Solar cells in strings of up to 19.2 V are bonded onto an aluminium panel on a lunar rover, and something thin has to keep them and their bus strips from shorting to it at up to 110 °C. The panel is 222 mm long and 154 mm wide; measured from the middle of its front edge, it has a window 66 x 56 mm with 26 mm corners, centred at x 59, and two 2.2 mm holes at x 219, y ±26.5 that must stay open. A launch pedestal passes through the window, so nothing may stick out into it. Four a year are needed.

At 19.2 V almost any unbroken film insulates. What matters is that it lies flat, covers everything under the cells and doesn't peel. I take self-adhesive PET, 0.3 mm thick, and cut it by laser, which needs no die for four pieces a year.

It is 214.5 x 151 mm. The outline stays 1.5 mm inside the panel's front and side edges, so that hands don't catch it and start a peel. At the rear it ends at x 216, which leaves the two small holes open with 1.9 mm to spare. Its window matches the panel's with nothing to spare, so a film laid 0.5 mm off hangs 0.5 mm into the pedestal's way. Once it is bonded, and before the cells go on, whatever sticks out there has to be trimmed flush with the panel by knife.

At 110 °C PET is well above the point where it begins to soften. It is bonded all over and carries hardly any load, but the bond has to be tested hot before flight.

The model, in build123d:

```python
"""Wing film."""

from build123d import *

PANEL_W = 154
WINDOW_X, WINDOW_L, WINDOW_W, WINDOW_R = 59, 66, 56, 26
FILM_T, FILM_EDGE, FILM_END = 0.3, 1.5, 216


def wing_window():
    with BuildSketch() as window:
        with Locations((WINDOW_X, 0)):
            RectangleRounded(WINDOW_L, WINDOW_W, WINDOW_R)
    return window.sketch


with BuildPart() as film:
    with Locations((FILM_EDGE, 0)):
        Box(FILM_END - FILM_EDGE, PANEL_W - 2 * FILM_EDGE, FILM_T, align=(Align.MIN, Align.CENTER, Align.MIN))
    extrude(wing_window(), amount=FILM_T, mode=Mode.SUBTRACT)

result = film.part
```
